- Carries one ring coil of about 26 kg in a stack of eight; 480 a year.
- Datum: shaft axis, z = 0 on the underside.
- Posts at (±130, ±130) mm clamp it 20 mm thick, with 12.9 mm pilots and 600 N each.
- Coil: bore radius 77, underside at z = 21.5. Its bonded pad, radii 114 to 166, rests at z = 18.5 and must be centred to 0.25 mm. An 8 mm peg at (0, −135) enters 4 mm.
- A clamp plate seats at z = 91.3, inside the coil's bore, with three M6 screws on a 42 mm circle, the first at 90°. It has a 23 mm hole.
- Under that plate sits a shaft bush, 26 mm across and 20 mm long, which must not drop. The shaft is 20 mm.
- Terminal board: face at y = −190, M6 screws at x = ±60, z = 10.
- Cooling air rises through the coil's bore. Keep 5.5 mm of air to the winding wherever the pad doesn't lie between.

A tall hub in the middle of a wide, open frame suits a casting, and 480 a year pays for a sand pattern. I use A356 with 2° of draft and 3 mm of stock on the faced surfaces.

A ring of about 126 to 145 mm radius lies under the pad. Four arms, 20 mm wide, run out to 36 mm post bosses. A recess 1.5 mm deep, turned to a radius of 166.25 mm, centres the pad where it cuts into the arms.

The hub is 58 mm across at the top, which leaves 5 mm of metal on either side of the clamp threads. Four ribs carry it. They fall to z = 16 and pass under the coil with 5.5 mm to spare. Between them the base is open for air.

The bore is 23 mm, opened to 26 mm for the top 20 mm, so a shoulder holds the bush from below and the clamp plate from above. Two lugs reach forward to the terminal board.

CAD program (CadQuery, mm):

```python
"""Deck base."""

import math
import cadquery as cq

CLEAR = {3: 3.4, 4: 4.5, 5: 5.5, 6: 6.6, 8: 9, 10: 11, 12: 13}
PITCH = {3: 0.5, 4: 0.7, 5: 0.8, 6: 1, 8: 1.25, 10: 1.5, 12: 1.75}
EDGE = 0.5  # the chamfer on turned edges
POST_SQUARE = 260
POST_THREAD = 12
BASE_H, BASE_RING, BASE_ARM, BASE_BOSS, BASE_HUB, DRAFT = 20, (126, 145), 20, 36, 58, 2
RIB_TOP, RIB_H, RIB_R = 8, 16, 78  # the ribs fall from the hub's top, and pass under the coil
LUG_X, LUG_W, BASE_TAPPED, BASE_STOCK = 60, 20, 16, 3
BUSH_D = 26
BUSH_L = 20
BASE_BORE = 23
PAD_T, PAD_R, PAD_PLAY, SEAT_Z = 3, (114, 166), 0.5, 18.5  # the pad is bonded to the coil on a mandrel, and centres it in a recess of the base
CORE_R, CORE_H = (90, 157), 45  # 1.66 T at 280 V and 50 Hz
WIRE = (2.24, 4.5)
FORM_WALL = 3
FORM_FLOOR = 4
FORM_PLAY = 0.5
TRACK_RISE = WIRE[1] + 1
PEG_D = 8
PEG_AT = (0, -135)
FORM_R = (CORE_R[0] - FORM_WALL - 2 * FORM_PLAY, CORE_R[1] + FORM_WALL + 2 * FORM_PLAY)
COIL_R = (FORM_R[0] - 2 * WIRE[1], FORM_R[1] + WIRE[1])
COIL_H = CORE_H + 2 * (FORM_FLOOR + TRACK_RISE + WIRE[1])
COIL_Z = SEAT_Z + PAD_T + COIL_H / 2
LAYERS_Z = COIL_Z + CORE_H / 2 + FORM_FLOOR + 2 * WIRE[1]
CLAMP_BOSS = (152, 9)
CLAMP_PCD = 42
CUSHION_T, CUSHION_SQUEEZE = 8, 1.2  # 40 Shore A; with the enamel it is squeezed 12% on a coil that is 0.5 low, and 25% on one that is 0.5 full
BASE_TOP = LAYERS_Z + CUSHION_T - CUSHION_SQUEEZE - CLAMP_BOSS[1]
BOARD_Y = -190


def corners(w, h):
    return [(x * w / 2, y * h / 2) for x in (-1, 1) for y in (-1, 1)]


def pair(pitch):
    return [-pitch / 2, pitch / 2]


def polar(r, angle):
    return (r * math.cos(math.radians(angle)), r * math.sin(math.radians(angle)))


def circle_of(d, count, start=0):
    return [polar(d / 2, start + k * 360 / count) for k in range(count)]


CLAMP_SCREWS = circle_of(CLAMP_PCD, 3, 90)


def turned(points):
    """Revolves a half section [(r, z), ...] about z."""
    return cq.Workplane("XZ").polyline(points).close().revolve(360, (0, 0, 0), (0, 1, 0))


def core_depth(d, depth):
    """How deep the core drill of a blind thread goes, without its point."""
    return depth + math.ceil(3 * PITCH[d])


def blind_thread(d, depth):
    """A tapped hole from z = 0 down, with the core drill's overrun and point."""
    core, drilled = (d - PITCH[d]) / 2, core_depth(d, depth)
    return turned([(0, 0), (d / 2, 0), (d / 2, -depth), (core, -depth), (core, -drilled), (0, -drilled - 0.6 * core)])


def base_casting():
    """Flat-backed, with stock on what is faced: a seat ring, four post bosses, two board lugs, and the hub on four ribs."""
    top, seat, lean = BASE_TOP + BASE_STOCK, BASE_H + BASE_STOCK, math.tan(math.radians(DRAFT))
    lug_l = BASE_STOCK - BOARD_Y
    plan = (
        cq.Sketch()
        .circle(BASE_RING[1])
        .rect(POST_SQUARE * math.sqrt(2), BASE_ARM, angle=45)
        .rect(POST_SQUARE * math.sqrt(2), BASE_ARM, angle=-45)
        .push(corners(POST_SQUARE, POST_SQUARE))
        .circle(BASE_BOSS / 2)
        .reset()
        .push([(x, -lug_l / 2) for x in pair(2 * LUG_X)])
        .rect(LUG_W, lug_l)
        .reset()
        .clean()
        .edges("%LINE")
        .vertices()
        .fillet(4)
        .reset()
    )
    windows = (
        cq.Sketch()
        .circle(BASE_RING[0] + (top - BASE_H) * lean)
        .circle(BASE_HUB / 2, mode="s")
        .rect(2 * BASE_RING[1], RIB_TOP, angle=45, mode="s")
        .rect(2 * BASE_RING[1], RIB_TOP, angle=-45, mode="s")
        .clean()
        .edges("%LINE")
        .vertices()
        .fillet(8)
        .reset()
    )
    ramp, neck = BASE_RING[0] - 3 * (BASE_H - RIB_H), BASE_HUB / 2 + 2
    above = (
        cq.Sketch()
        .polygon([
            (neck, top), (RIB_R, RIB_H), (ramp, RIB_H), (ramp + seat - RIB_H, seat),
            (POST_SQUARE, seat), (POST_SQUARE, top), (neck, top),
        ])
        .vertices(cq.selectors.NearestToPointSelector((RIB_R, RIB_H, 0)))
        .fillet(15)
        .reset()
        .vertices(cq.selectors.NearestToPointSelector((ramp, RIB_H, 0)))
        .fillet(5)
        .reset()
    )
    return (
        cq.Workplane("XY", origin=(0, 0, -BASE_STOCK))
        .placeSketch(plan)
        .extrude(top + BASE_STOCK, taper=DRAFT)
        .cut(
            cq.Workplane(cq.Plane((0, 0, top), (1, 0, 0), (0, 0, -1)))
            .placeSketch(windows)
            .extrude(top + BASE_STOCK, taper=DRAFT)
        )
        .cut(cq.Workplane("XZ").placeSketch(above).revolve(360, (0, 0, 0), (0, 1, 0)))
    )


# the casting, faced
base = base_casting().intersect(
    turned([(0, 0), (POST_SQUARE, 0), (POST_SQUARE, BASE_H), (COIL_R[0], BASE_H), (COIL_R[0], BASE_TOP), (0, BASE_TOP)])
)
base = base.cut(
    cq.Workplane("XY")
    .box(2 * POST_SQUARE, POST_SQUARE, 2 * POST_SQUARE)
    .translate((0, BOARD_Y - POST_SQUARE / 2, 0))
)

# the pad's recess
base = base.cut(
    cq.Workplane("XY", origin=(0, 0, SEAT_Z))
    .circle(PAD_R[1] + PAD_PLAY / 2)
    .circle(PAD_R[0])
    .extrude(PAD_T)
)

# posts and peg
base = base.cut(
    cq.Workplane("XY")
    .pushPoints(corners(POST_SQUARE, POST_SQUARE))
    .circle(CLEAR[POST_THREAD] / 2)
    .extrude(BASE_TOP)
)
base = base.cut(cq.Workplane("XY").pushPoints([PEG_AT]).circle(PEG_D / 2).extrude(BASE_TOP))

# the hub's bore, with the bush's seat
base = base.cut(
    turned([
        (0, 0),
        (BASE_BORE / 2, 0),
        (BASE_BORE / 2, BASE_TOP - BUSH_L),
        (BUSH_D / 2, BASE_TOP - BUSH_L),
        (BUSH_D / 2, BASE_TOP - EDGE),
        (BUSH_D / 2 + EDGE, BASE_TOP),
        (0, BASE_TOP),
    ])
)

# tapped holes for the clamp and the board
for x, y in CLAMP_SCREWS:
    base = base.cut(blind_thread(6, BASE_TAPPED).translate((x, y, BASE_TOP)))
for x in pair(2 * LUG_X):
    base = base.cut(
        blind_thread(6, BASE_TAPPED).rotate((0, 0, 0), (1, 0, 0), 90).translate((x, BOARD_Y, BASE_H / 2))
    )

result = base
```
